A robot's torso is a box, and its two side frames join base to top, hold the arms and let the batteries in. From the hip centres, x is outward, y backward, z up. The base ends at z = 240 and the top plate starts at 627; both are 200 x 150 mm with 10 mm corners, and take M6 screws at x = 89, y = ±62 and M5 screws at x = 91, y = ±63.

Sheets of 3 mm close front and rear, flush at y = ±75 and out to x = 90, each held at both sides by M4 screws at x = 84.5, z = 268, 380, 492 and 604. A pack of 103 x 272 mm slides in above z = 246 and latches behind a face at x = 80. A 3 mm partition lies on z = 521. The 86 mm square shoulder mount stands on x = 86, centred at z = 570, with a 57 mm drive cap, a cable plug and, 34 mm above the centre, the head of one of the drive's M3 screws reaching through. An arm twists it with up to 120 N m. We need 240 a year.

One 20 mm plate of 6061 can do all these jobs, so I mill the frame from plate on its two broad sides instead of joining posts and rails.

The battery opening is 103.6 x 272.5 mm and leaves posts 23 mm wide, enough for the tapped holes in their ends and edges. Its corners are 8.5 mm in radius, for a 16 mm cutter. At the shoulder I cut the plate back to 6 mm, which forms the mount's seat. Four M5 screws from inside hold the mount; 120 N m puts about 660 N on each, 46 mm from the centre. A 60 mm hole passes the drive cap, with a slot to one side for its plug and one upward for the screw head.

Steps 3 mm deep take the front and rear sheets, and a groove 3.4 mm high and 2 mm deep takes the partition. Turned half round, the same frame fits the other side. Two long shallow slots run down the outside.

The model, in build123d:

```python
"""Side frame."""

import functools
import math
from typing import NamedTuple
from build123d import *

X, Y, Z = Vector(1, 0, 0), Vector(0, 1, 0), Vector(0, 0, 1)


def sin(degrees):
    return math.sin(math.radians(degrees))


def cos(degrees):
    return math.cos(math.radians(degrees))


def polar(radius, angle, centre=(0, 0)):
    return centre[0] + radius * cos(angle), centre[1] + radius * sin(angle)


class Screws(NamedTuple):
    """A set of like screws. seats: under the heads; way: from head to tip; grip: from there to the thread's mouth."""
    d: float
    length: float
    grip: float
    way: Vector
    seats: list
    head: str = "Cap"


SHOULDER_AT, SHOULDER_RISE = (148, 0, 586.5), 15
PITCH = {2.5: 0.45, 3: 0.5, 4: 0.7, 5: 0.8, 6: 1, 8: 1.25, 10: 1.5}
CLEARANCE = {2.5: 2.9, 3: 3.4, 4: 4.5, 5: 5.5, 6: 6.6, 10: 11}
HEADS = {  # diameter, height, key: ISO 4762 and ISO 7380
    "Cap": {2.5: (4.5, 2.5, 2), 3: (5.5, 3, 2.5), 4: (7, 4, 3), 5: (8.5, 5, 4), 6: (10, 6, 5)},
    "Button": {3: (5.7, 1.65, 2), 4: (7.6, 2.2, 2.5), 6: (10.5, 3.3, 4), 8: (14, 4.4, 5)}}
TORSO_X = 100
TORSO_Y = 75
TORSO_CORNER = 10
BASE_TOP = 240
FRAME_TOP = 627
TORSO_TOP = 633
FRAME_X = 80
RECESS_X = 86
RECESS_Z = 524
WALL_X = 90
WALL_T = 3
BASE_SCREWS = Screws(6, 25, 12, Z, [(x, y, BASE_TOP - 12) for x in (-89, 89) for y in (-62, 62)])
WALL_SCREWS = {way: Screws(4, 10, WALL_T, -Y * way, [(x, TORSO_Y * way, z) for x in (-84.5, 84.5) for z in (268, 380, 492, 604)], "Button") for way in (1, -1)}
TOP_SCREWS = Screws(5, 16, TORSO_TOP - FRAME_TOP, -Z, [(x, y, TORSO_TOP) for x in (-91, 91) for y in (-63, 63)])
BATTERY_Y = 51.5
BATTERY_Z = (246, 518)
PARTITION_Z = 521
PARTITION_GROOVE = (3.4, 2)
MOUNT_Z = SHOULDER_AT[2] - (SHOULDER_AT[0] - RECESS_X) * sin(SHOULDER_RISE) / cos(SHOULDER_RISE)
MOUNT_SCREWS = Screws(5, 16, RECESS_X - FRAME_X, X, [(FRAME_X, y, MOUNT_Z + z) for y in (-32, 32) for z in (-31, 34)])


def outline(corners):
    """A face from corners (u, v) or (u, v, radius)."""
    points, turns = [Vector(c[0], c[1]) for c in corners], []
    for k, corner in enumerate(corners):
        here = points[k]
        back, on = (points[k - 1] - here).normalized(), (points[(k + 1) % len(points)] - here).normalized()
        if len(corner) == 2:
            turns.append([here])
            continue
        half = math.acos(back.dot(on)) / 2
        run = corner[2] / math.tan(half)
        turns.append([here + back * run, here + (back + on).normalized() * (corner[2] / math.sin(half) - corner[2]), here + on * run])
    edges = []
    for turn, following in zip(turns, turns[1:] + turns[:1]):
        if len(turn) == 3:
            edges.append(Edge.make_three_point_arc(*turn))
        edges.append(Edge.make_line(turn[-1], following[0]))
    face = Face(Wire(edges))
    return face if face.normal_at().Z > 0 else outline(corners[::-1])


def box(u0, u1, v0, v1, radius=None):
    return outline([(u, v, radius) if radius else (u, v) for u, v in ((u0, v0), (u1, v0), (u1, v1), (u0, v1))])


def lever(a, b):
    """Two circles (u, v, radius) and their common tangents."""
    heading = math.degrees(math.atan2(b[1] - a[1], b[0] - a[0]))
    spread = math.degrees(math.acos((a[2] - b[2]) / math.dist(a[:2], b[:2])))
    tail = [polar(a[2], heading + t, a) for t in (spread, 180, -spread)]
    tip = [polar(b[2], heading + t, b) for t in (-spread, 0, spread)]
    return Face(Wire([Edge.make_three_point_arc(*tail), Edge.make_line(tail[2], tip[0]), Edge.make_three_point_arc(*tip), Edge.make_line(tip[2], tail[0])]))


def across(axis, at):
    """The sketch plane across an axis: (y, z) across X, (x, z) across Y, (x, y) across Z; or parallel to a plane."""
    if isinstance(axis, Plane):
        return axis.offset(at)
    return Plane.YZ.offset(at) if axis == X else Plane.XZ.offset(-at) if axis == Y else Plane.XY.offset(at)


def pad(axis, start, end, sketch, mode=Mode.ADD):
    way = axis.z_dir if isinstance(axis, Plane) else axis
    extrude(across(axis, min(start, end)) * sketch.faces()[0], amount=abs(end - start), dir=way, mode=mode)


def pocket(axis, start, end, sketch):
    pad(axis, start, end, sketch, Mode.SUBTRACT)


class Hole(NamedTuple):
    """kind: through, blind, pointed (with a 118 degree drill's point), flat (a counterbore), ream or tap; the last two end blind unless open."""
    kind: str
    at: Vector
    way: Vector
    d: float
    depth: float
    open: bool = False


def drill(part, holes):
    """Cuts the holes, and keeps their list with the piece."""
    cutters = []
    for hole in holes:
        plane = Plane(hole.at, z_dir=hole.way)
        cutters.append(Solid.make_cylinder(hole.d / 2, hole.depth, plane))
        if hole.kind == "pointed":
            cutters.append(Solid.make_cone(hole.d / 2, 0, 0.3 * hole.d, plane.offset(hole.depth)))
        if hole.kind == "tap" and not hole.open:
            cutters.append(Solid.make_cylinder((hole.d - PITCH[hole.d]) / 2, 2 * PITCH[hole.d], plane.offset(hole.depth)))
        if hole.kind == "ream" and not hole.open:
            cutters.append(Solid.make_cylinder(round(hole.d - 0.2, 1) / 2, 0.6, plane.offset(hole.depth)))
    add(cutters, mode=Mode.SUBTRACT, clean=False)
    part.holes = getattr(part, "holes", []) + [hole._replace(at=Vector(hole.at)) for hole in holes]


def finished(part):
    shape = part.part
    shape.holes = getattr(part, "holes", [])
    return shape


def clearance(screws, sunk=0):
    """Holes that the screws pass, with counterbores so deep."""
    head = math.ceil(HEADS[screws.head][screws.d][0] * 2 + 0.5) / 2
    return ([Hole("through", Vector(p), screws.way, CLEARANCE[screws.d], screws.grip) for p in screws.seats]
            + [Hole("flat", Vector(p) - screws.way * sunk, screws.way, head, sunk) for p in screws.seats if sunk])


def tapped(screws, through=None):
    depth = through or screws.length - screws.grip + 2 * PITCH[screws.d]
    return [Hole("tap", Vector(p) + screws.way * screws.grip, screws.way, screws.d, depth, bool(through)) for p in screws.seats]


def torso_plan():
    return box(-TORSO_X, TORSO_X, -TORSO_Y, TORSO_Y, TORSO_CORNER)


@functools.cache
def make_side_frame():
    with BuildPart() as part:
        pad(Z, BASE_TOP, FRAME_TOP, torso_plan() & box(FRAME_X, 110, -80, 80))
        for way in (1, -1):
            pocket(X, FRAME_X, WALL_X + 0.2, box(way * (TORSO_Y - WALL_T), way * 80, BASE_TOP, FRAME_TOP))
            pocket(X, TORSO_X - 5, TORSO_X, lever((way * 59, 275, 3.5), (way * 59, 510, 3.5)))
        pocket(X, FRAME_X, TORSO_X, box(-BATTERY_Y - 0.3, BATTERY_Y + 0.3, BATTERY_Z[0], BATTERY_Z[1] + 0.5, 8.5))
        pocket(X, RECESS_X, TORSO_X, box(-54, 54, RECESS_Z, FRAME_TOP + 20, 8.5))
        pocket(X, FRAME_X, TORSO_X, lever((0, MOUNT_Z, 30), (33, MOUNT_Z, 8.5)))
        pocket(X, FRAME_X, TORSO_X, lever((0, MOUNT_Z, 8.5), (0, MOUNT_Z + 30, 8.5)))  # for a screw head
        pocket(X, FRAME_X, FRAME_X + PARTITION_GROOVE[1], box(-80, 80, PARTITION_Z, PARTITION_Z + PARTITION_GROOVE[0]))
        drill(part, clearance(MOUNT_SCREWS))
        drill(part, [h for screws in (BASE_SCREWS, TOP_SCREWS, *WALL_SCREWS.values()) for h in tapped(screws) if h.at.X > 0])
    return finished(part)


result = make_side_frame()
```
